Under a drone's nose, this housing holds the gimbal's controller board and carries the gimbal itself, 1.7 kg and three times that on a hard landing. The origin is the gimbal's vertical axis at the housing's underside. A flat frame plate closes the top at 29 mm, with M3 nuts at (±6, -42) and (±38.5, 10), reachable only from below. Four posts screw in from beneath at (±35, ±35) by M4 studs 7.5 mm long. The board is 52 mm square with M3 holes on a 45 mm square, and has a cable from its underside down the gimbal's axis, through a grommet with a 14 mm neck and an 11 mm bore, which lets the cable's plug pass. Its other leads come through the frame plate at (0, -12), by a grommet with a 6 mm bore. Pivot screws with 11 mm washers stand at (±55, -37). Dust must stay off the board; 50 a year are built.

The load comes in at four corners and leaves at four bolts, and the board needs a closed room between them. I mill one tray from solid 6061, 88 × 98 mm and 29 mm high, with the frame plate as its lid. A folded sheet box would need added blocks for all these threads.

Floor and walls are 2 mm, and metal stays mostly where screws need it. The corners stand 8 mm high to hold the posts' 7.5 mm studs. Above them the walls across the corners are 6.4 mm thick, in all about 10 g more than the screws need. Four 7 mm pillars, also 8 mm high, carry the board on M3 threads. Bosses for the frame bolts run the full height, so tightening squeezes metal and not the walls. The bolt heads sink 3 mm into the underside, and the whole gimbal drops off from below.

The sides stay 5 mm clear of the pivot washers. Inside corners have radii of 4 mm or more for the cutter. The front wall has two 2 mm lamp holes, 18 mm either side of the middle. They open into the room, so a drop of clear epoxy fills each, which keeps dust out and lets light through. At 6 mm from the middle a hole would end blind in a front boss and show no light.

Dust can also come in round the cables: by itself the floor's grommet leaves about 90 mm² open, and the frame plate's about 20 mm². Once the cable is plugged in, a slit plug of closed-cell foam, 12 mm across, goes round its leads and fills the floor's grommet. I ask the frame plate's designer for one 7 mm across in the plate's.

CAD program (build123d, mm):

```python
"""Gimbal box. Its bolts go in from below, so that the gimbal comes off a closed frame."""

from build123d import *

BOTTOM, TOP = (Align.CENTER, Align.CENTER, Align.MIN), (Align.CENTER, Align.CENTER, Align.MAX)
CLEAR = {2: 2.4, 3: 3.4, 4: 4.5, 6: 6.6}


def both_sides(points):
    return [(side * x, *rest) for x, *rest in points for side in (1, -1)]


ARM_Z = 295
PLATE_T, PLATE_GAP = 2, 36
BOTTOM_Z = ARM_Z - PLATE_GAP / 2 - PLATE_T
BOX, BOX_Z, BOX_WALL, BOX_CHAMFER, BOX_BOSS_D = (88, 98), 246, 2, 5, 10
DAMPERS = [(x, y) for x in (-35, 35) for y in (-35, 35)]
BOX_SCREWS, BOX_SCREW_SINK = both_sides([(6, -42), (38.5, 10)]), 3
BOX_GROMMET = (11, 14, 18)  # bore, neck, outside; the bore passes the cable's plug, then slit foam 12 across fills it
BOX_LAMP_XS, BOX_LAMP_Z, BOX_LAMP_D = (-18, 18), 20, 2  # clear of the front bosses; filled with clear epoxy
GIMBAL_BOARD_HOLES = [(x, y) for x in (-22.5, 22.5) for y in (-22.5, 22.5)]
GIMBAL_BOARD_Z = 8


def drill(d, depth):
    """A hole downward from each of the current locations."""
    Cylinder(d / 2, depth, align=TOP, mode=Mode.SUBTRACT)


def facing(origin, normal):
    return Plane(origin, z_dir=normal).location


BOX_H = BOTTOM_Z - BOX_Z


def box_room(with_corners):
    """The inside of the box, less the bosses of its bolts and, low down, those of the damper posts."""
    (front_x, front_y), (side_x, side_y), (post_x, post_y) = BOX_SCREWS[0], BOX_SCREWS[2], DAMPERS[-1]
    with BuildSketch() as room:
        Rectangle(BOX[0] - 2 * BOX_WALL, BOX[1] - 2 * BOX_WALL)
        with Locations((0, -BOX[1] / 2)):
            RectangleRounded(2 * front_x + BOX_BOSS_D, BOX[1] + BOX_BOSS_D + 2 * front_y, 4.5, mode=Mode.SUBTRACT)
        with Locations(*both_sides([(BOX[0] / 2, side_y)])):
            RectangleRounded(BOX[0] + BOX_BOSS_D - 2 * side_x, BOX_BOSS_D, 4, mode=Mode.SUBTRACT)
        if with_corners:
            with GridLocations(*BOX, 2, 2):
                RectangleRounded(BOX[0] + BOX_BOSS_D - 2 * post_x, BOX[1] + BOX_BOSS_D - 2 * post_y, 4.5, mode=Mode.SUBTRACT)
        else:
            chamfer([v for v in room.vertices() if abs(v.X) > post_x and abs(v.Y) > post_y], 2 * BOX_CHAMFER)
        fillet([v for v in room.vertices() if abs(v.X) > BOX[0] / 2 - BOX_WALL - 0.01 or abs(v.Y) > BOX[1] / 2 - BOX_WALL - 0.01], 4.2)
    return room.sketch


lower, upper = box_room(True), box_room(False)
with BuildPart() as box:
    with BuildSketch() as outside:
        Rectangle(*BOX)
        chamfer(outside.vertices(), BOX_CHAMFER)
    extrude(amount=BOX_H)
    extrude(Plane.XY.offset(BOX_WALL) * lower, BOX_H, dir=(0, 0, 1), mode=Mode.SUBTRACT)
    extrude(Plane.XY.offset(GIMBAL_BOARD_Z) * upper, BOX_H, dir=(0, 0, 1), mode=Mode.SUBTRACT)
    with Locations(*GIMBAL_BOARD_HOLES):
        Cylinder(3.5, GIMBAL_BOARD_Z, align=BOTTOM)
        Hole(3 / 2)
    Hole(BOX_GROMMET[1] / 2)
    with Locations(*[facing((x, -BOX[1] / 2, BOX_LAMP_Z), (0, -1, 0)) for x in BOX_LAMP_XS]):
        drill(BOX_LAMP_D, BOX_WALL)
    with Locations(*[facing((x, y, 0), (0, 0, -1)) for x, y in BOX_SCREWS]):
        drill(CLEAR[3], BOX_H)
        drill(6, BOX_SCREW_SINK)
    with Locations(*DAMPERS):
        Hole(4 / 2)

result = box.part
```
